Inner face of a vending machine's insulated door. Foam is poured through it while the door lies face down. x is from the door's left side, y from its front, z from its lower edge.

- The door is a steel tray. Inside faces: x 1.2 and 892.3, z 1.2.
- This face lies at y 62. A magnetic gasket is glued to it, its outside at x 31 to 869 and z 28 to 1,823.
- Hinge and stay parts need the room above z 1,832. Their welded feet reach down behind the door's front, to y 4.2.
- A lower hinge lug stands in the left corner as far back as y 46.5.
- Collection hatch: opening x 227.5 to 721.5, z 215.5 to 457.5. Its cover takes 2.9 mm screws at x 274.5 and 674.5, z 205.5 and 467.5.
- The foam nozzle needs a 25 mm hole.
- 300 a year.

The liner carries no load of its own. The foam bonds to it and makes a stiff panel with the door's front, so 0.6 mm galvanised steel is enough, and it needs no paint in the cool chamber.

It is a shallow pan with its flanges turned toward the door's front. At the bottom and sides they are 15 mm deep and end at y 47, just behind the hinge lug. The top stays at z 1,829, below the hinge parts. There no wall of the door closes the foam's upper end, so the flange is 57 mm deep and stops at y 5, clear of the welded feet. It runs on past the side bends to the door's sides: if it ended with its own bend, it would leave a slot of 4.6 mm at each end, and foam would rise through it into the hinge parts' room. Along the door's front a slot of 3.8 mm remains, and one of 0.8 mm behind the feet. Soft foam tape closes both. Before the liner goes in, the tape is stuck to the door's front from side to side, where the flange's edge will stand: 6 mm thick on the sheet and 2 mm on the feet, so that the edge sinks 2.2 and 1.2 mm into it. The face's four corners are each open by 4.6 mm square, where the bends end. Once the liner is in, they are taped over, at the top also round the edge onto the flange, and only then is the foam poured. The bends have a 4 mm inside radius, and the flat face still reaches past the gasket on every side.

Two 25 mm holes near the middle line take the nozzle, one low and one high. Four 2 mm holes near the corners let the air out. The hatch's opening and its screws' 2.2 mm pilots are cut in the same pass.

The model, in CadQuery:

```python
"""Door liner. x and y are as in the brief; z is from the floor, 136 below the door's lower edge."""

import cadquery as cq

BASE_TOP = 133
WALL = 50
LAP = 20
CHAMBER = 800
MID = WALL + CHAMBER / 2
SMALL_PILOT = 2.2
POUR_D, POURS, POUR_VENTS = 25, [(MID, 700), (MID, 1500)], [(x, z) for x in (60, 840) for z in (175, 1940)]  # for the foam
GAP, SEAM = 3, 895
DOOR_LOW = BASE_TOP + GAP
MAIN_R = SEAM - GAP / 2
DOOR_T, DOOR_LINER_T, DOOR_LINER_R = 1.2, 0.6, 4
DOOR_BACK = 62
DOOR_LINER_TOP = 1965
PORT_X = 457.5
PORT_Z = 472.5
PORT_POCKET = ((-230, 264), 242)

LEFT, RIGHT = DOOR_T, MAIN_R - DOOR_T
BOTTOM, TOP = DOOR_LOW + DOOR_T, DOOR_LINER_TOP
WIDTH, HEIGHT = RIGHT - LEFT, TOP - BOTTOM
MID_X, MID_Z = (LEFT + RIGHT) / 2, (BOTTOM + TOP) / 2
SETBACK = DOOR_LINER_R + DOOR_LINER_T
TOP_FLANGE = DOOR_BACK - 5  # the top flange's edge sinks into foam tape on the door's front
POCKET_X = PORT_X + sum(PORT_POCKET[0]) / 2
POCKET_W = PORT_POCKET[0][1] - PORT_POCKET[0][0]


def flange(x, z, out, along, length, high):
    """An edge flange, bent forward, with the middle of its outside corner line at x, z."""
    t, lap = DOOR_LINER_T, SETBACK + DOOR_LINER_T
    return (
        cq.Workplane(cq.Plane(origin=(x, DOOR_BACK, z), xDir=out, normal=along))
        .moveTo(-lap, 0)
        .lineTo(-SETBACK, 0)
        .tangentArcPoint((0, SETBACK), relative=False)
        .lineTo(0, high)
        .lineTo(-t, high)
        .lineTo(-t, SETBACK)
        .tangentArcPoint((-SETBACK, t), relative=False)
        .lineTo(-lap, t)
        .close()
        .extrude(length / 2, both=True)
    )


flat_w, flat_h = WIDTH - 2 * SETBACK, HEIGHT - 2 * SETBACK
back = cq.Workplane("XZ", origin=(0, DOOR_BACK, 0))

part = (
    back.center(MID_X, MID_Z)
    .rect(flat_w, flat_h)
    .extrude(DOOR_LINER_T)
    .union(flange(MID_X, TOP, (0, 0, 1), (1, 0, 0), flat_w, TOP_FLANGE))
    .union(flange(MID_X, BOTTOM, (0, 0, -1), (-1, 0, 0), flat_w, 15))
    .union(flange(LEFT, MID_Z, (-1, 0, 0), (0, 0, 1), flat_h, 15))
    .union(flange(RIGHT, MID_Z, (1, 0, 0), (0, 0, -1), flat_h, 15))
)

# The top flange runs on to close the corners.
wing = cq.Workplane(origin=(LEFT, DOOR_BACK - TOP_FLANGE, TOP - DOOR_LINER_T)).box(
    WIDTH, TOP_FLANGE - SETBACK - DOOR_LINER_T / 2, DOOR_LINER_T, centered=False
)
part = part.union(wing)

for d, places in ((POUR_D, POURS), (2, POUR_VENTS)):
    part = part.copyWorkplane(back).pushPoints(places).circle(d / 2).cutBlind(2 * DOOR_LINER_T)

# The outline of the room that port, bolt and sensor take in the main door, and its cover's screws.
part = (
    part.copyWorkplane(back)
    .center(POCKET_X, PORT_Z)
    .rect(POCKET_W, PORT_POCKET[1])
    .cutBlind(2 * DOOR_LINER_T)
    .copyWorkplane(back)
    .center(POCKET_X, PORT_Z)
    .rarray(400, PORT_POCKET[1] + LAP, 2, 2)
    .circle(SMALL_PILOT / 2)
    .cutBlind(2 * DOOR_LINER_T)
)

result = part
```
